A walking toy stands on rigid legs, each carried by two cranks of 14 mm radius. Datum: the leg's centre line at floor level.

- Crank pins: M3 screws at heights 58 and 106 mm. The leg turns freely on their threads, between two washers. The outer one is run up to a slip of card 0.2 mm thick laid on the leg, and the card is then drawn out.
- Foot: a 3 mm plate on the floor, with two slots 12 mm long and 3.2 mm wide, 13 mm in front of and behind the centre, nibs 2.7 mm apart.
- A gusset, 2.8 to 3.2 mm thick, stands across the leg on the centre line; the two are halved into each other at height 15.
- Each crank's hub, directly behind the leg, must be reached from outside to press it on. With the cranks pointing down the lower hub lies at height 72; with them pointing up the upper hub lies at 92.
- Loads: 16 N down on the leg's top when it is held; in walking, 2 N acting 45 mm inboard of the leg.
- Leads hang behind: stay within 30 mm of the centre line.
- 8,000 a year, built by pupils.

Washers set to the leg itself let a 3 mm board run with 0.2 mm of play, even where it comes 2.8 or 3.2 mm thick. Laser-cut MDF gives it, and the outline costs nothing extra.

The leg is 48 mm wide and 117 mm high with a round top. Pin holes are 3.3 mm. A held leg puts 8 N on each pin: 8 / (3 x 3) = 0.9 MPa on the wood. In walking, 2 x 45 = 90 N mm bends the board the weak way. At the window, where 33 mm of board is left, that is at most 90 / (33 x 3² / 6) = 1.8 MPa. Each edge also has a round notch.

A window 15 mm wide runs from height 68 to 96, so both hub positions can be reached, and 8.3 mm of wood remains to each pin hole.

Two tabs of 12 mm fill the foot's thickness, and the leg's shoulders stand on the foot. A slot 3.2 mm wide, open at the bottom, runs up to height 15 over the gusset, with a pair of nibs to grip it.

The part in CadQuery (millimetres):

```python
"""Leg. x runs fore and aft, y up from the floor."""

import cadquery as cq

BOARD = 3
BOARD_SCATTER = 0.2  # the board comes 2.8 to 3.2 thick: every slot passes the thickest, and its nibs still grip the thinnest
SLOT_WIDTH, SLOT_GRIP = BOARD + BOARD_SCATTER, BOARD - BOARD_SCATTER - 0.1
NIB_R = 0.6
M3_HOLE = 3.3
TAB_R = 0.5  # lead-in on the corners of tabs
BRIDGE, BRIDGE_STUB = 0.6, 0.2
MODULE = 1
PINION_TEETH, GEAR_TEETH = 12, 36
CENTRES = MODULE * (PINION_TEETH + GEAR_TEETH) / 2
MOTOR_Z = 82
SHAFT_ZS = (MOTOR_Z - CENTRES, MOTOR_Z + CENTRES)
LEG_WIDTH, LEG_TOP = 48, 117
WINDOW_WIDTH, WINDOW_HEIGHT = 15, 28
LEG_SCALLOP_R, LEG_SCALLOP_Z = 5, 42
LEG_TAB, LEG_TAB_Y = 12, 13  # two tabs in the foot
LAP_Z = 15  # leg and gusset are halved into each other here
LEG_BRIDGE_ZS = (35, 82)


def gripping(opening, gap, pairs, pitch):
    """An opening along x with pairs of nibs, gap apart, on its two long sides."""
    nibs = cq.Workplane("XY").rarray(pitch, gap + 2 * NIB_R, pairs, 2).circle(NIB_R).extrude(BOARD)
    return opening.cut(nibs)


def slot(length):
    """For another board, across its thickness: here the gusset."""
    opening = cq.Workplane("XY").rect(length, SLOT_WIDTH).extrude(BOARD)
    return gripping(opening, SLOT_GRIP, 2, length / 2)


shoulder = LEG_TOP - LEG_WIDTH / 2
tab = (
    cq.Workplane("XY")
    .center(LEG_TAB_Y, BOARD)
    .rect(LEG_TAB, 2 * BOARD)
    .extrude(BOARD)
    .edges("|Z")
    .fillet(TAB_R)
)
bridge_stubs = (
    cq.Workplane("XY")
    .pushPoints([(side * LEG_WIDTH / 2, z) for side, z in zip((-1, 1), LEG_BRIDGE_ZS)])
    .rect(2 * BRIDGE_STUB, BRIDGE)
    .extrude(BOARD)
)

leg = (
    cq.Workplane("XY")
    .moveTo(-LEG_WIDTH / 2, BOARD)
    .lineTo(LEG_WIDTH / 2, BOARD)
    .lineTo(LEG_WIDTH / 2, shoulder)
    .threePointArc((0, LEG_TOP), (-LEG_WIDTH / 2, shoulder))
    .close()
    .extrude(BOARD)
    .union(tab)
    .union(tab.mirror("YZ"))
    .cut(slot(2 * LAP_Z).rotate((0, 0, 0), (0, 0, 1), 90))
    .union(bridge_stubs)
    .faces(">Z")
    .workplane(origin=(0, 0, BOARD))
    .pushPoints([(0, MOTOR_Z)])
    .slot2D(WINDOW_HEIGHT, WINDOW_WIDTH, 90)
    .cutThruAll()
    .pushPoints([(-LEG_WIDTH / 2, LEG_SCALLOP_Z), (LEG_WIDTH / 2, LEG_SCALLOP_Z)])
    .circle(LEG_SCALLOP_R)
    .cutThruAll()
    .pushPoints([(0, z) for z in SHAFT_ZS])
    .hole(M3_HOLE)
)

result = leg
```
